Six rods carry this plate under a delta robot. It holds the drive that turns the tool, and it moves with every pick, so grams count.

The datum is the tool axis and the level plane of the balls.
- Balls: three pairs, 120° apart, 93 mm from the axis, 204 mm between the two of a pair.
- Studs: the hexagon, 18 mm across flats, seats 52 mm from the ball. Shank 12 × 46 with M12 × 1.25 at its end, 30 kN preload, locked by an M3 screw 7 mm in.
- Reducer, from above: flange at height 9, 80 mm pilot 13.5 mm long, eight M4 screws on a 100 mm circle.
- Shaft seal, from below: 60 × 80 × 8, its outer face at height −28.
- Cable support on top: two M4, 16 mm apart, 75 mm behind the axis, opposite one ball pair.
- A 6 mm gauge hole underneath, 70 mm from the axis toward that pair.
- Loads: 15 kg, 1,200 N per rod, 72 N m.
- 120 a year.

Each stud presses 30 kN on about 148 mm², or 203 MPa, and a rod's 1,200 N × 52 mm brings the hexagon's corners to about 335. That rules out 6061 and the common casting alloys, so the plate is 7075-T6, milled in two set-ups.

The plate is 18 mm thick, centred on the balls' plane. That is as wide as the stud's hexagon and leaves 3 mm of metal on each side of a 12 mm hole. Three lugs, each 100 mm across, put the seats where the studs need them; between them the plate is cut away to save weight.

A 100 mm boss reaches down to −28 to hold the seal. The reducer's seat is 14.5 mm deep from above and the seal's 8.5 mm from below, with a 72 mm bore between them, so both have a shoulder. Two spare M4 threads underneath can hold a valve or hose.

CAD program (CadQuery, mm):

```python
"""Platform."""

import math
import cadquery as cq

PLATFORM_R = 93
THIRDS = (0, 120, 240)
PITCH = {2.5: 0.45, 3: 0.5, 4: 0.7, 5: 0.8, 6: 1, 8: 1.25, 10: 1.5, 12: 1.75, 16: 2}
CORE = {3: 2.5, 4: 3.3, 5: 4.2, 6: 5, 8: 6.8, 10: 8.5, 12: 10.2, 16: 14}
POINT = 118
LEAD_IN = 0.5
TOOL_REDUCER = dict(bolts=100, bolt_count=8, bolt=4, pilot=80)
BAR_L = 100
STUD_THREAD = 12
STUD_CORE = 10.8
STUD_L = 46
STUD_TAPPED = STUD_L + 2
STUD_LOCK = 3
STUD_LOCK_AT = 7
MAST_SCREWS = [(-75, -8), (-75, 8)]
PLATE_T, LUG_ROOT_R, LUG_FILLET = 18, 78, 8
LUG_OUT_R = PLATFORM_R + PLATE_T / 2
BOSS_D, BOSS_LOW, BOSS_EDGE = 100, -28, 1
SEAL_OD = 80
SEAL_SEAT_L = 8.5
PLATFORM_BORE, PILOT_DEPTH, PLATFORM_THREAD_L = 72, 14.5, 10
FLANGE_DOWEL = (6, 9)
GAUGE_R = 70  # under the platform: a gauge from a dowel hole here to one in the tool's flange zeroes the tool; two M4 on the same circle, 120° to either side, take a valve or a hose


def polar(radius, angle):
    return radius * math.cos(math.radians(angle)), radius * math.sin(math.radians(angle))


def point_length(d):
    return d / 2 / math.tan(math.radians(POINT / 2))


def turned(*corners):
    """A solid of revolution about z through (radius, z) corners."""
    return cq.Workplane("XZ").polyline(corners).close().revolve(360, (0, 0, 0), (0, 1, 0))


def drilled(d, depth):
    return turned((0, 0), (d / 2, 0), (d / 2, -depth), (0, -depth - point_length(d)))


def core_depth(d, depth):
    return depth + 3 * PITCH[d]


def tapped(d, depth):
    """A blind thread, drilled three pitches deeper."""
    core, deep = CORE[d], core_depth(d, depth)
    return turned((0, 0), (d / 2, 0), (d / 2, -depth), (core / 2, -depth), (core / 2, -deep), (0, -deep - point_length(core)))


def register(d, depth):
    """A flat-bottomed seat with its lead-in."""
    return turned((0, 0), (d / 2 + LEAD_IN, 0), (d / 2, -LEAD_IN), (d / 2, -depth), (0, -depth))


def stud_seat():
    """A reamed pilot and the thread behind it; the cores of a pair meet."""
    r, core = STUD_THREAD / 2, STUD_CORE / 2
    return turned(
        (0, 0), (r + LEAD_IN, 0), (r, -LEAD_IN), (r, -STUD_TAPPED),
        (core, -STUD_TAPPED), (core, -BAR_L / 2), (0, -BAR_L / 2))


def platform_outline():
    lug = [(LUG_ROOT_R, -BAR_L / 2), (LUG_OUT_R, -BAR_L / 2), (LUG_OUT_R, BAR_L / 2), (LUG_ROOT_R, BAR_L / 2)]
    return [polar(math.hypot(x, y), angle + math.degrees(math.atan2(y, x))) for angle in THIRDS for x, y in lug]


def from_above(z):
    return cq.Workplane("XY", origin=(0, 0, z))


def from_below(z):
    return cq.Workplane(cq.Plane((0, 0, z), (1, 0, 0), (0, 0, -1)))


def placed(places, tool):
    """The tool at every point of a workplane."""
    return places.eachpoint(lambda loc: tool.val().moved(loc), True)


GAUGE_HOLE, *SPARE_HOLES = [polar(GAUGE_R, angle) for angle in THIRDS]

plate = (
    from_above(-PLATE_T / 2)
    .polyline(platform_outline()).close()
    .extrude(PLATE_T)
    .edges("|Z")
    .filter(lambda e: math.hypot(e.Center().x, e.Center().y) < LUG_OUT_R)
    .fillet(LUG_FILLET)
)
boss = (
    from_above(BOSS_LOW)
    .circle(BOSS_D / 2)
    .extrude(-BOSS_LOW)
    .faces("<Z").edges().chamfer(BOSS_EDGE)
)
bore = from_above(BOSS_LOW).circle(PLATFORM_BORE / 2).extrude(PLATE_T / 2 - BOSS_LOW)
flange_bolts = from_above(PLATE_T / 2).polarArray(
    TOOL_REDUCER["bolts"] / 2, 180 / TOOL_REDUCER["bolt_count"], 360, TOOL_REDUCER["bolt_count"])

platform = (
    plate.union(boss)
    .cut(bore)
    .cut(register(TOOL_REDUCER["pilot"], PILOT_DEPTH).translate((0, 0, PLATE_T / 2)))
    .cut(placed(flange_bolts, tapped(TOOL_REDUCER["bolt"], PLATFORM_THREAD_L)))
    .cut(placed(from_below(BOSS_LOW).pushPoints([(0, 0)]), register(SEAL_OD, SEAL_SEAT_L)))
)

studs = (
    stud_seat()
    .rotate((0, 0, 0), (1, 0, 0), -90)
    .translate((PLATFORM_R, BAR_L / 2, 0))
    .mirror("XZ", union=True)
)
locks = (
    cq.Workplane("XY")
    .pushPoints([(PLATFORM_R, side * (BAR_L / 2 - STUD_LOCK_AT)) for side in (-1, 1)])
    .circle(STUD_LOCK / 2)
    .extrude(-PLATE_T / 2)
)
for angle in THIRDS:
    platform = platform.cut(studs.rotate((0, 0, 0), (0, 0, 1), angle))
    platform = platform.cut(locks.rotate((0, 0, 0), (0, 0, 1), angle))

screw = tapped(4, PLATFORM_THREAD_L)
platform = (
    platform
    .cut(placed(from_below(-PLATE_T / 2).pushPoints([GAUGE_HOLE]), drilled(*FLANGE_DOWEL)))
    .cut(placed(from_below(-PLATE_T / 2).pushPoints(SPARE_HOLES), screw))
    .cut(placed(from_above(PLATE_T / 2).pushPoints(MAST_SCREWS), screw))
)

result = platform
```
